Each year 1,200 of these are needed to keep a drone's folding arm straight on the ground; they must snap shut when the arm is swung up and open by thumb. From the joint's face and the arm's axis, the 4 mm pivot pin lies 11 mm outboard and 28 mm up, and the 4 mm catch pin 16 mm inboard and 28 mm up, on the fixed half. The part works in a slot 12.4 mm wide, whose floor is 23 mm up inboard and 23.5 mm up outboard. A coil spring, 6 mm across and 17 mm long when free, stands 22 mm outboard on a seat 21.5 mm up, and gives 1.2 N/mm. Flight thrust closes the joint by itself, but a hard landing can pull 500 N on the catch pin. Dust and spray reach everything.

One rocker can be hook, lever and thumb pad. I mill it from 7075-T6: the whole side profile in one cut, then the width and the spring seat. It is 12 mm wide, which leaves 0.4 mm of play in the slot.

The hook stands 0.05 mm behind the catch pin, so the arm has little rattle. Its nose has a 35° ramp that rides over the pin. The bridge above the throat is 6 mm high. At 500 N it sees 7 MPa of tension and 42 MPa of bending, since the pull lies 6 mm below its middle.

The tail runs 19 mm beyond the pivot for the thumb. A 7 mm pocket under it keeps the spring in place, fitted at 12.5 mm and pushing with 5.4 N. A flat foot beside the pivot rests on the slot's floor and sets the closed position.

The part in FreeCAD (millimetres):

```python
"""Latch, drawn on its side: x runs outboard from the joint's face, y up from the arm's axis (the heights named Z), and z across the slot from its middle."""

import math
import FreeCAD as App
import Part
from FreeCAD import Vector

LATCH_Z, CATCH_X, LATCH_X, PIN_D = 28, -16, 11, 4
HOOK_PLAY = 0.05
LATCH_W = 12
LATCH_FLOOR = 23.5
LATCH_TOP, LATCH_NOSE, LATCH_TAIL, TAIL_Z, THROAT_R = 37, -24, 30, 29, 3
HOOK_Z = 25
NOSE_RAMP = 35
SPRING_X, SPRING_POCKET, SPRING_Z = 22, 7, (21.5, 34)


def tan(degrees):
    return math.tan(math.radians(degrees))


hook = CATCH_X - PIN_D / 2 - HOOK_PLAY
nose = HOOK_Z + (hook - 1 - LATCH_NOSE) * tan(NOSE_RAMP)

# The outline runs from the throat's outboard side round to its hook side; an arc closes it
points = [(hook + 2 * THROAT_R, LATCH_Z), (hook + 2 * THROAT_R, HOOK_Z), (1, LATCH_FLOOR), (6, LATCH_FLOOR),
          (13, LATCH_FLOOR + 0.7), (17, TAIL_Z), (LATCH_TAIL, TAIL_Z), (LATCH_TAIL, LATCH_TOP),
          (LATCH_NOSE, LATCH_TOP), (LATCH_NOSE, nose), (hook - 1, HOOK_Z), (hook, HOOK_Z), (hook, LATCH_Z)]
points = [Vector(x, y, -LATCH_W / 2) for x, y in points]
throat = Part.Arc(points[-1], Vector(hook + THROAT_R, LATCH_Z + THROAT_R, -LATCH_W / 2), points[0])
side = Part.Wire(Part.makePolygon(points).Edges + [throat.toShape()])
latch = Part.Face(side).extrude(Vector(0, 0, LATCH_W))

top_corners = [e for e in latch.Edges
               if abs(e.CenterOfMass.z) < 0.01 and abs(e.CenterOfMass.y - LATCH_TOP) < 0.01]
latch = latch.makeFillet(2, top_corners)
tail_corner = [e for e in latch.Edges if e.CenterOfMass.distanceToPoint(Vector(17, TAIL_Z, 0)) < 0.01]
latch = latch.makeFillet(3, tail_corner)

pin_hole = Part.makeCylinder(PIN_D / 2 + 0.05, LATCH_W + 2, Vector(LATCH_X, LATCH_Z, -LATCH_W / 2 - 1))
spring_pocket = Part.makeCylinder(SPRING_POCKET / 2, 8, Vector(SPRING_X, SPRING_Z[1], 0), Vector(0, -1, 0))
latch = latch.cut(pin_hole).cut(spring_pocket)

result = latch
Part.show(result)
```
